Below a robot's shoulder, this link hangs the upper-arm twist drive from the roll drive. Datum: the shoulder's centre; y to the rear along the roll axis, z up along the twist axis.

- Roll output: face at y = 32, 44 mm across, 18 mm recess, six M4 on a 32 mm circle, dowel at z = −16, midway between two of them; 5 mm stop pin at radius 24.8, 25° to either side of the dowel by arm.
- Twist drive: 42 mm pilot, 62 mm shoulder at z = −104, six M3 on a 56 mm circle, two of them at y = 0. Its output's 5 mm stop pin, at radius 21.8, swings 186°, centred on the front.
- Fixed ring ends at y = 35; turning flange begins at z = −111.
- Covers leave x = ±34, y = −52 to 56. They fix at (±13, −41) on the foot, and at z = −52 and −96 behind.
- A 4 mm harness leaves the roll axis at the rear and returns forward near z = −70.
- Peak moment 50 N m; 10 a year.

The link is an L: a leg behind the twist drive and a ring under it. I mill it from one block of 7075-T6, so that no joint lies in the corner.

The leg is 12 mm thick, from y = 36 to 48, and so clears the fixed ring by 1 mm. A boss and pilot seat it on the roll output. Two stop-pin holes let one part serve both arms.

The harness comes back to the front through a 30 × 26 mm window in the leg. About 15.8 mm of width is left there, so Z = 15.8 × 12² / 6 = 380 mm³, and 50 N m bends it at 132 MPa. The weak section is the foot between the leg and the twist drive, 44 mm wide and 6 mm thick: Z = 44 × 6² / 6 = 264 mm³, and the same moment bends it at 189 MPa. 7075-T6 yields at well over twice that.

The foot is a 6 mm ring from z = −110 to −104, with an arc track for the twist's stop pin, and 1 mm above the turning flange. Two ears reach forward to the front cover's screws. Two M3 threads in the leg's back take the rear cover.

The model, in CadQuery:

```python
"""Shoulder link."""

import math
import cadquery as cq

J2_FACE = 32
J3_FACE = -107
ARM_RANGES = ((-60, 170), (0, 130), (-90, 90), (0, 125), (-30, 210), (-70, 70), (-35, 35))  # degrees, for the arm's joints from the shoulder down: the second is the roll, the third the twist
STOP_MARGIN = 3  # the three shoulder axes and the forearm twist have hard stops this far beyond their ranges, the roll's where the hanging arm comes to the torso; the others are limited by their drives
LARGE = dict(flange=44, output_circle=32, stop_r=24.8)
MEDIUM = dict(bolt_circle=56, pilot=42, stop_r=21.8)
MODULE_SCREWS, RING_SEAT, RING_T, LINK_FACE, OUTPUT_PILOT = 6, 3, 6, 4, 18
DOWEL_D = 3
DOWEL_L = 8
STOP_D, TRACK_W, TRACK_FLOOR = 5, 5.4, -0.5
OUTPUT_GRIP, OUTPUT_PILOT_L, MODULE_SCREW_SEAT = 9.5, 2, -0.2
HUB_BORE = 14  # passes the harness's plugs, 11 wide at most, one after the other
LEG_HALF = 22
LEG_T = 12
LEG_R = 29
LEG_WINDOW = (-15, 15, -86, -60)
COVER_EARS, EAR_SEAT, COVER_SCREW_Z = [(-13, -41), (13, -41)], 2.6, (-52, -96)
CLEARANCE = {3: 3.4, 4: 4.5}
COUNTERBORE = {3: 6, 4: 7.5}
FIT = 0.03
LEAD_IN = 0.4
PRESS = 0.02


def polar(r, angle, u=0, v=0):
    return u + r * math.cos(angle), v + r * math.sin(angle)


def taut_outline(plane, *circles):
    """An outline drawn taut round circles (u, v, radius), corners having radius 0, taken anticlockwise."""
    normals = []
    for (ua, va, ra), (ub, vb, rb) in zip(circles, circles[1:] + circles[:1]):
        du, dv = ub - ua, vb - va
        normals.append(math.atan2(dv, du) - math.acos((ra - rb) / math.hypot(du, dv)))
    for k, (u, v, r) in enumerate(circles):
        before, after = normals[k - 1], normals[k]
        start = polar(r, before, u, v)
        plane = plane.lineTo(*start) if k else plane.moveTo(*start)
        if r:
            middle = before + (after - before) % (2 * math.pi) / 2
            plane = plane.threePointArc(polar(r, middle, u, v), polar(r, after, u, v))
    return plane.close()


LEG_Y = J2_FACE + LINK_FACE
back, foot = LEG_Y + LEG_T, J3_FACE - RING_T + RING_SEAT
(left, ear), (right, _) = COVER_EARS

J2_OUTPUT = cq.Workplane(cq.Plane(origin=(0, J2_FACE, 0), xDir=(0, 0, -1), normal=(0, 1, 0)))
J2_BACK = J2_OUTPUT.workplane(offset=back - J2_FACE)
J3_SEAT = cq.Workplane(cq.Plane(origin=(0, 0, foot), xDir=(0, -1, 0), normal=(0, 0, -1)))
J2_STOP = math.radians(90 - sum(ARM_RANGES[1]) / 2)

# leg
link = taut_outline(
    cq.Workplane("XZ", origin=(0, back, 0)),
    (0, 0, LEG_R), (-LEG_HALF, foot + 18, 0), (LEG_HALF, foot + 18, 0),
).extrude(LEG_T)
link = link.union(
    cq.Workplane("XY", origin=(0, LEG_Y, foot)).box(2 * LEG_HALF, LEG_T, 18, centered=(True, False, False))
)
link = link.union(
    cq.Workplane("XY", origin=(0, LEG_Y - 2, foot)).box(2 * LEG_HALF, LEG_T + 2, RING_T, centered=(True, False, False))
)

# module ring with the cover's ears
ring = taut_outline(
    cq.Workplane("XY", origin=(0, 0, foot)),
    (0, 0, 32.2), (LEG_HALF, LEG_Y - 2, 0), (-LEG_HALF, LEG_Y - 2, 0),
    (0, 0, 32.2), (left, ear, 5), (right, ear, 5),
).extrude(RING_T)
link = link.union(ring)

# window
u0, u1, v0, v1 = LEG_WINDOW
window = (
    cq.Workplane("XZ", origin=(0, back, 0))
    .center((u0 + u1) / 2, (v0 + v1) / 2)
    .rect(u1 - u0, v1 - v0)
    .extrude(LEG_T)
    .edges("|Y")
    .fillet(6)
)
link = link.cut(window)

# the boss and pilot with which the link sits on the module's output
boss = cq.Workplane(J2_OUTPUT.plane).circle(LARGE["flange"] / 2).extrude(LINK_FACE)
spigot = (
    cq.Workplane(J2_OUTPUT.plane)
    .circle((OUTPUT_PILOT - FIT) / 2)
    .extrude(-OUTPUT_PILOT_L)
    .faces("<Y")
    .chamfer(LEAD_IN)
)
link = link.union(boss).union(spigot)

# output screws, harness bore, dowel and stop pins
link = (
    link.copyWorkplane(J2_BACK)
    .polarArray(LARGE["output_circle"] / 2, 30, 360, MODULE_SCREWS)
    .cboreHole(CLEARANCE[4], COUNTERBORE[4], back - J2_FACE - OUTPUT_GRIP)
    .copyWorkplane(J2_BACK)
    .pushPoints([(0, 0)])
    .hole(HUB_BORE)
    .copyWorkplane(J2_OUTPUT)
    .pushPoints([(LARGE["output_circle"] / 2, 0)])
    .circle((DOWEL_D - PRESS) / 2)
    .cutBlind(DOWEL_L / 2)
    .copyWorkplane(J2_BACK)
    .pushPoints([polar(LARGE["stop_r"], a) for a in (J2_STOP, -J2_STOP)])
    .hole(STOP_D - PRESS)
)

# the module's bore and screws in the ring
link = (
    link.copyWorkplane(J3_SEAT)
    .pushPoints([(0, 0)])
    .hole(MEDIUM["pilot"] + FIT)
    .edges(cq.selectors.NearestToPointSelector((0, 0, foot + RING_T)))
    .chamfer(LEAD_IN)
)
link = (
    link.copyWorkplane(J3_SEAT)
    .polarArray(MEDIUM["bolt_circle"] / 2, 30, 360, MODULE_SCREWS)
    .cboreHole(CLEARANCE[3], COUNTERBORE[3], RING_T - RING_SEAT - MODULE_SCREW_SEAT)
)

# the track of the module's stop pin, which ends at the hard stops
half = math.radians((ARM_RANGES[2][1] - ARM_RANGES[2][0]) / 2 + STOP_MARGIN)
inner, outer = MEDIUM["stop_r"] - TRACK_W / 2, MEDIUM["stop_r"] + TRACK_W / 2
end_u, end_v = polar(TRACK_W / 2, half + math.pi / 2, *polar(MEDIUM["stop_r"], half))
track = (
    cq.Workplane(J3_SEAT.plane)
    .moveTo(*polar(outer, -half))
    .threePointArc((outer, 0), polar(outer, half))
    .threePointArc((end_u, end_v), polar(inner, half))
    .threePointArc((inner, 0), polar(inner, -half))
    .threePointArc((end_u, -end_v), polar(outer, -half))
    .close()
    .extrude(-(RING_T - RING_SEAT - TRACK_FLOOR))
)
link = link.cut(track)

# cover screws
link = (
    link.copyWorkplane(J3_SEAT)
    .pushPoints([(-y, -x) for x, y in COVER_EARS])
    .cboreHole(CLEARANCE[3], COUNTERBORE[3], EAR_SEAT)
    .copyWorkplane(J2_BACK)
    .pushPoints([(-z, 0) for z in COVER_SCREW_Z])
    .hole(3)  # M3
)

result = link
```
